The outer arm of a toy vehicle's track is a line of cross axles. It needs a middle joint where a third axle crosses it.

1. Datum: the point where the axles' lines cross. All axles are 4.8 mm over the tips, with arms of 1.8 mm.
2. One axle comes from the front and one from the rear on the same line; each ends 4.2 mm from the datum.
3. The crossing axle goes right through, square to them, and must not turn in the joint.
4. Along the line, the next pieces begin 12.1 mm either way. Along the crossing axle, neighbours begin 4.1 mm either way.
5. With the track stalled, the rear side pushes forward with 12 N. The floor lifts the arm with 1.8 N, 40 mm behind the datum.
6. Axles are pushed in and pulled out by hand. 40,000 a year.

Three axles must be gripped without screws, so the joint is a round eye with a barrel on either side. It is moulded in ABS, which is stiff and holds a tight size.

The eye is 7.8 mm long with a cross hole right through. Each barrel is 7.2 mm across and ends 11.9 mm from the centre. Its cross socket is 8 mm deep and leaves about 1.5 mm of wall before the crossing hole. All the holes are about 0.1 mm tight on the axle; the sockets are tightest at their floors, because one core forms each of them and needs draft.

The floor load gives 1.8 x 40 = 72 N mm. With the cross cut out, the barrel has a section modulus of about 32 mm³, so it sees 2.2 MPa. The 12 N thrust on its end face of some 20 mm² is 0.6 MPa.

The tool needs one slide for each socket.

The part in FreeCAD (millimetres):

```python
"""Straight connector. The origin is the datum; the arm's line runs along X, and the crossing axle, level in use, along Z."""

import FreeCAD as App
import Part
from FreeCAD import Vector
from math import radians, tan

M = 8
THICK, WIDE = 7.8, 7.4  # the eye along its hole, and across it
FACE, END = THICK / 2, WIDE / 2
AXLE, ARM, GRIP = 4.8, 1.8, 0.1  # over the tips, arm, and how tight a cross hole is
DRAFT = 0.7  # on the eye and the cores
SLOPE = tan(radians(DRAFT))


def round_eye():
    halves = [Part.makeCone(END, END - FACE * SLOPE, FACE, Vector(0, 0, 0), Vector(0, 0, s)) for s in (-1, 1)]
    return halves[0].fuse(halves[1])


def cross(ease=0, z=0):
    """The section of a cross axle at height z, eased all round."""
    a, b = (AXLE + ease) / 2, (ARM + ease) / 2
    corners = [(a, -b), (a, b), (b, b), (b, a), (-b, a), (-b, b),
               (-a, b), (-a, -b), (-b, -b), (-b, -a), (b, -a), (b, -b)]
    points = [Vector(x, y, z) for x, y in corners]
    return Part.makePolygon(points + points[:1])


def cross_hole(half=FACE + 0.1):
    """A through hole that grips an axle."""
    sections = [cross(-GRIP + 2 * abs(z) * SLOPE, z) for z in (-half, 0, half)]
    return Part.makeLoft(sections, True, True)


def cross_socket(deep, reach=0.2):
    """A cross hole from z = 0 downward that one core forms; it grips at the depth deep."""
    ease = -GRIP - 0.02
    return Part.makeLoft([cross(ease, -deep), cross(ease + 2 * (deep + reach) * SLOPE, reach)], True, True)


def facing(point, way):
    """The place of a hole whose mouth looks along way."""
    return App.Placement(point, App.Rotation(Vector(0, 0, 1), way))


def barrel(long, way):
    """The round arm of a connector, from the origin along way."""
    arm = Part.makeCylinder(3.6, long - 0.3, Vector(0, 0, 0), way)
    return arm.fuse(Part.makeCone(3.6, 3.3, 0.3, way * (long - 0.3), way))


def make_straight_connector():
    connector = round_eye().multiFuse([barrel(M + FACE, Vector(s, 0, 0)) for s in (-1, 1)]).removeSplitter()
    connector = connector.cut(cross_hole())
    for s in (-1, 1):
        socket = cross_socket(M)
        socket.Placement = facing(Vector(s * (M + FACE), 0, 0), Vector(s, 0, 0))
        connector = connector.cut(socket)
    return connector


result = make_straight_connector()
Part.show(result)
```
